Ten cam followers turn a tool carousel through this part, with up to 38 N m between them and the carousel's hub. Measured up from the hub's end face, which is 100 mm across with a 68 mm bearing bore, the bearing's top is at −4 mm and a collar's at −8; the followers have M6 studs 16 mm long and must stand at +10 on a 60 mm radius, every 36°. A fixed 58 mm shaft passes through, a cam turns 12 mm above the face, and a fixed guard with a 142 mm hole has its underside at +7.1, where chips must be kept out; the hub has five M6 threads on an 84 mm circle and, midway between two of them, a 6 mm dowel hole, reamed through both parts once this one is screwed down; 300 sets are built a year.

The followers need a stiff, true seat 10 mm above the hub, so the part is a 10 mm plate turned from C45 and blackened. The studs pass through it and leave 6 mm for their nuts, still 2 mm clear of the collar.

A spigot 67.96 mm across centres it in the bearing bore and stops 0.05 mm above the bearing, so the disc seats on the hub. The 60 mm bore leaves 1 mm around the fixed shaft.

The rim is 148 mm across but steps down to 140 mm at +6.1. It runs 1 mm below the guard and 1 mm inside its hole, a labyrinth with no rubbing seal.

Only 2 mm remain below the cam, so the five screw heads are sunk 6.5 mm. A 6 mm dowel on the same circle fixes the angle. Alone it would carry 38 N m / 0.042 m = 905 N, or 32 MPa in shear.

The part in FreeCAD (millimetres):

```python
"""Index disc. z runs up the carousel's axis, and the hub's end face is at z = 131."""

from math import cos, radians, sin

import FreeCAD as App
import Part
from FreeCAD import Vector

POCKETS = 10
TRACK_R = 60
GUARD_Z = 140
GUARD_BORE = 142
SHEET = 1.9  # 14 gauge
MAIN = (40, 49, 68, 15)
SLIP = 0.01


def ring_of(radius, count, start=0, centre=(0, 0)):
    return [(centre[0] + radius * cos(a := radians(start + 360 * k / count)), centre[1] + radius * sin(a)) for k in range(count)]


HUB_TOP = 131
MAIN_BEARINGS = (38, 112)
MAIN_TOP, MAIN_SEAT_R = MAIN_BEARINGS[1] + MAIN[3], MAIN[2] / 2 - 0.012  # N7: the outer rings turn
DISC_D, DISC_TOP, DISC_SINK = 148, 141, 6.5
DISC_STEP = (GUARD_BORE / 2 - 1, GUARD_Z - SHEET - 1)  # the rim runs under the guard, as a labyrinth
DISC_CIRCLE = ring_of(42, 10)
DISC_HOLES = DISC_CIRCLE[::2]
DISC_DOWEL = DISC_CIRCLE[1:2]
PRESS_HOLE = 5.98
FOLLOWERS = ring_of(TRACK_R, POCKETS, 90)
INDEX_DISC = [(30, MAIN_TOP + 0.05), (MAIN_SEAT_R - SLIP, MAIN_TOP + 0.05, 0.5), (MAIN_SEAT_R - SLIP, HUB_TOP), (DISC_D / 2, HUB_TOP, 0.5),
              (DISC_D / 2, DISC_STEP[1], 0.5), DISC_STEP, (DISC_STEP[0], DISC_TOP, 0.5), (30, DISC_TOP, 0.5)]


def chamfered(outline):
    """The corners of a turned outline, with its chamfers cut."""
    corners = []
    for before, (r, z, *size), after in zip([outline[-1], *outline], outline, [*outline[1:], outline[0]]):
        corner = Vector(r, 0, z)
        if size:
            corners += [corner + (Vector(n[0], 0, n[1]) - corner).normalize() * size[0] for n in (before, after)]
        else:
            corners.append(corner)
    return corners


def turned(outline):
    corners = chamfered(outline)
    profile = Part.Face(Part.makePolygon(corners + corners[:1]))
    return profile.revolve(Vector(0, 0, 0), Vector(0, 0, 1), 360)


def drill(body, top, spots, d, depth):
    """Holes in the body, down from the height top."""
    return body.cut([Part.makeCylinder(d / 2, depth, Vector(x, y, top - depth)) for x, y in spots])


disc = turned(INDEX_DISC)
disc = drill(disc, DISC_TOP, FOLLOWERS, 6, 10)
disc = drill(disc, DISC_TOP, DISC_DOWEL, PRESS_HOLE, 10)
disc = drill(disc, DISC_TOP, DISC_HOLES, 6.6, 10)
disc = drill(disc, DISC_TOP, DISC_HOLES, 11, DISC_SINK)

result = disc
Part.show(result)
```
